An aircraft's tail sits on a carbon tube, 25 mm in diameter, that plugs into the pod and can be drawn out by hand. This part, fixed to the tube, passes the tail's twist into the pod but must not stop the tube lengthwise. The pod's end holds a metal sleeve of 25.05 mm bore and 30 mm outside diameter, flush with the end face, with two opposite slots 12 mm wide and 8.3 mm deep; the pod's bore round it is 30.15 mm. The pod grows up to 0.5 mm toward the part in the heat, and strays by 0.25 mm. With 32 N on one tail panel, 0.2 m out, the twist is 6.4 N m. Rain and grit reach the joint. Output is 100 a year.

Free play here shows up as a loose tail, so the fit decides. I turn a ring with a spigot from 6061, then mill the spigot away except for two dogs.

The dogs are 11.96 mm wide in 12 mm slots. That 0.04 mm, at a radius of 13.75 mm, is 0.17° of play. They are 8 mm long. With the flange held 1 mm off the pod to allow for 0.75 mm of growth and error, 7 mm engage and the tips stay clear of the slots' floors. Bevels of 0.6 mm lead them in.

6.4 N m puts 233 N on each dog, about 15 MPa on its flank, which aluminium takes easily.

The 25.1 mm bore is bonded to the tube. A 2 mm dowel through one dog sets the angle and backs up the bond. Behind the flange, 34 mm across, the ring tapers to 28 mm to ease the air past the step. Anodising guards against rain. But wet carbon eats aluminium wherever that skin is broken, so the glue must fill the 0.05 mm all round the tube and coat the dowel.

The part in build123d (millimetres):

```python
"""Tail collar. Bonded on the tail boom. What is left of its spigot are the two dogs."""

from build123d import *

REAMED = 0.03
AXIS_Z = 221
POD_END_Y = 632
TAIL_FRAME_Y = 520
DOG_W = 12
DOG_L = 8
DOG_PLAY = 0.04
DOG_LEAD = 0.6
COLLAR_GAP = 1  # a plug in the tube's front end alone stops the boom: the pod grows 0.5 toward the collar in 45 K, and strays 0.25
TAIL_DOWEL_D, TAIL_DOWEL_L = 2, 6  # dowels clock that plug, this collar and, at the rear, the tail's hub on the tube
TAIL_COLLAR = ([(14.55, -DOG_L), (14.95, 0.4 - DOG_L), (14.95, 0), (17, 0), (17, 1), (14, 6)], [(12.85, -DOG_L), (12.55, 0.3 - DOG_L), (12.55, 6)])
OUT = Rot(0, 90, 0)
AFT = Rot(-90, 0, 0)
TAIL_AXIS = Pos(0, 0, AXIS_Z) * AFT
SUB = Mode.SUBTRACT


def rod(at, d, z0, z1):
    return at * Solid.make_cylinder(d / 2, abs(z1 - z0), Plane((0, 0, min(z0, z1))))


def outline(points, r=0):
    face = Face(Wire.make_polygon(points))
    return face.fillet_2d(r, face.vertices()) if r else face


def turned(outside, bore):
    with BuildPart() as piece:
        revolve(outline([(r, 0, z) for r, z in outside + bore[::-1]]), Axis.Z)
    return piece.part


def both(shape):
    return [shape, shape.mirror(Plane.YZ)]


TAIL_DOWELS = {"plug": Pos(0, TAIL_FRAME_Y + 21, AXIS_Z) * OUT * Pos(0, 0, 12.3), "collar": Pos(0, POD_END_Y + COLLAR_GAP - DOG_L / 2, AXIS_Z + 14.8), "hub": Pos(0, 1560, AXIS_Z + 15.2)}  # each one's outer end, z outward
COLLAR = TAIL_AXIS * Pos(0, 0, POD_END_Y + COLLAR_GAP)


def dowel_hole(at):
    return rod(at, TAIL_DOWEL_D + REAMED, -TAIL_DOWEL_L - 1.5, 2)


half = (DOG_W - DOG_PLAY) / 2
flank = [(half, 0), (half, DOG_LEAD - DOG_L), (half - DOG_LEAD, -DOG_L), (20, -DOG_L), (20, 0)]
with BuildPart() as piece:
    add(turned(*TAIL_COLLAR))
    add(both(Solid.extrude(outline([(x, -20, z) for x, z in flank]), (0, 40, 0))), mode=SUB)
    add(dowel_hole(COLLAR.inverse() * TAIL_DOWELS["collar"]), mode=SUB)

result = piece.part
```
